Design the upper tie between a machine's steering tube and its column. Measured from the steering axis, the tube is 100 mm across; a back plate's front face is 80 mm behind; two side plates have inner faces 107 mm to either side and run to 440 mm ahead; the column starts 140 mm ahead and is 124 mm wide. A similar tie sits 172 mm lower. When the steered wheel skids sideways with 930 kg on it, the upper tie takes 12 kN in its own plane. Everything here is welded and stands outdoors. Yearly need: 200.

A flat plate suits a load in its own plane, and one plate can reach all the neighbours. It is laser cut from 8 mm S355. Beside the tube, 57 mm of plate remains on each side, so 12,000 / (2 × 57 × 8) gives 13 MPa of shear. The column starts 140 mm ahead of the load, so the plate also bends there: 12,000 × 140 / (8 × 214² / 6) gives 28 MPa, even without help from the side plates. S355 yields at 355 MPa; the plate is chosen for stiffness and sound welds, not strength.

The front is slotted to straddle the column. Two legs, each 44 mm wide and 300 mm long, fill the space between column and side plates and give long welds along both. Short tabs would put the same force into a small patch of the column. A slot of 124 mm, the same as the column, would leave no room for the scatter of rolled plate and welding, and might not slide on. So the slot is 126 mm wide, 1 mm more on each side, which the fillet welds bridge. The tube's hole is 100.4 mm, enough to slide the tube through and close enough to weld. The outline's edges are broken by 0.3 mm for hands and paint.

CAD program (build123d, mm):

```python
"""Neck deck."""

from build123d import *

THIN = 8
PLATE = 12
THICK = 20
EDGE_BREAK = 0.3  # brushed onto the cut edges that a hand meets
COLUMN_IN = 50
COLUMN_BACK = 140
COLUMN_OUT = COLUMN_IN + PLATE
NECK_HALF = 115
NECK_BACK = -100
NECK_FRONT = 440
STEER_TUBE = 100


def outline(*points):
    """A polygon; a third number rounds that corner."""
    face = Face(Wire.make_polygon([p[:2] for p in points]))
    for x, y, radius in (p for p in points if len(p) == 3):
        face = face.fillet_2d(radius, [face.vertices().sort_by_distance((x, y, 0))[0]])
    return face if face.normal_at().Z > 0 else -face


def disc(diameter, at=(0, 0)):
    return Pos(*at) * Face(Wire.make_circle(diameter / 2))


def break_edges(part, thickness, size):
    """Along the outline and the windows of a flat or bent plate, on both of its faces; a size of 0 leaves it as the laser cuts it."""
    if size:
        broad = [face for face in part.faces() if 2 * face.area > thickness * sum(edge.length for edge in face.edges())]
        edges = [edge for face in broad for edge in face.edges()]
        chamfer([edge for edge in edges if edges.count(edge) == 1 and not edge.is_closed], size)


WELD_GAP = 0.4
SLOT_PLAY = 1  # on each side of the column, for the scatter of rolled plate and welding


def neck_plate():
    half, slot = NECK_HALF - THIN, COLUMN_OUT + SLOT_PLAY
    face = outline((-half, NECK_BACK + THICK), (half, NECK_BACK + THICK), (half, NECK_FRONT), (slot, NECK_FRONT), (slot, COLUMN_BACK),
                   (-slot, COLUMN_BACK), (-slot, NECK_FRONT), (-half, NECK_FRONT))
    return Face(face.outer_wire(), [disc(STEER_TUBE + WELD_GAP).outer_wire()])


edge_break = EDGE_BREAK

with BuildPart() as part:
    extrude(neck_plate(), THIN, dir=(0, 0, 1))
    break_edges(part, THIN, edge_break)

result = part.part
```
